A tool-free server support lies in slots of a rack's columns, and this part keeps it from sliding forward, against a drag of up to 60 N. Distances run back from the rear column's front face and up from the underside of the support's tab. The tab, 1.2 thick and 11 high, passes through a slot 2.5 wide in the 2 mm column; the slot's upper edge is at 11. The part lies flat against the tab's inner side, inside a channel 18.6 wide, and is riveted at -84 and -72, 5.5 up, with 2 mm rivets. The channel's top is at 15 and has a window from -25 to -4.5, reaching 14 across from the tab's inner side, where a finger must free the support with less than 15 N. Indoors, 3,500 a year.

I make it from 0.8 mm stainless spring steel, laser cut and folded on a press brake. With the tab it fills 2.0 of the slot's 2.5 mm.

The spring is a finger cut from the strip itself, 70 long and 3 high, which bends in its own plane. Its barb rises 1.5 mm behind the column, with 0.3 mm of play, and has a sloped front that snaps through. Pressed 50 mm from its root, the finger needs about 8 N to lower the barb by 1.5 mm; the stress is 8 x 50 / 1.2 = 333 MPa, low for this steel. The arm below the 2.5 mm slit stops it from being bent too far.

A pad, 17.5 long and 12 wide, is folded over at a radius of four thicknesses and stands 1.5 mm proud in the window. It sinks only about 1 mm at release, so the finger can always reach it. A 60 N drag dips the barb by less than 1 mm, so it stays caught.

CAD program (CadQuery, mm):

```python
"""Left catch."""

import cadquery as cq

SHEET = 2
RAIL_HIGH = 20
TAB_Z = 5
TAB_HIGH = 11
TAB_LONG = 5
PAWL_T, PAWL_R, PAWL_L, PAWL_RIVETS = 0.8, 3.2, 90, [(y, 5.5) for y in (-84, -72)]  # from the rear column's face and a tab's underside
FINGER, FINGER_SLIT, BARB, PAD_Y, PAD_W, PAD_PROUD = (70, 3), 2.5, 1.5, (-23.5, -6), 12, 1.5
PLAY = 0.3

(long, high), hook, top = FINGER, SHEET + PLAY, RAIL_HIGH + PAD_PROUD - TAB_Z
low = TAB_HIGH - high
slit_end = TAB_LONG - long
slit_r = FINGER_SLIT / 2
bend_r = PAWL_R + PAWL_T  # outside of the bend

catch = (
    cq.Workplane("YZ")
    .moveTo(-PAWL_L, 0)
    .lineTo(-2, 0)
    .lineTo(-2, low - FINGER_SLIT)  # the arm under the slit stops the finger
    .lineTo(slit_end + slit_r, low - FINGER_SLIT)
    .threePointArc((slit_end, low - slit_r), (slit_end + slit_r, low))
    .lineTo(TAB_LONG, low)
    .lineTo(TAB_LONG, TAB_HIGH - 1)
    .lineTo(hook + 0.5, TAB_HIGH + BARB)
    .lineTo(hook, TAB_HIGH + BARB)
    .lineTo(hook, TAB_HIGH)
    .lineTo(-PAWL_L, TAB_HIGH)
    .close()
    .pushPoints(PAWL_RIVETS)
    .circle(2.1 / 2)
    .extrude(PAWL_T)
)

pad = (
    cq.Workplane("XZ", origin=(0, PAD_Y[1], 0))
    .moveTo(0, low)
    .lineTo(0, top - bend_r)
    .tangentArcPoint((bend_r, top), relative=False)
    .lineTo(PAD_W, top)
    .lineTo(PAD_W, top - PAWL_T)
    .lineTo(bend_r, top - PAWL_T)
    .tangentArcPoint((PAWL_T, top - bend_r), relative=False)
    .lineTo(PAWL_T, low)
    .close()
    .extrude(PAD_Y[1] - PAD_Y[0])
)

result = catch.union(pad)
```
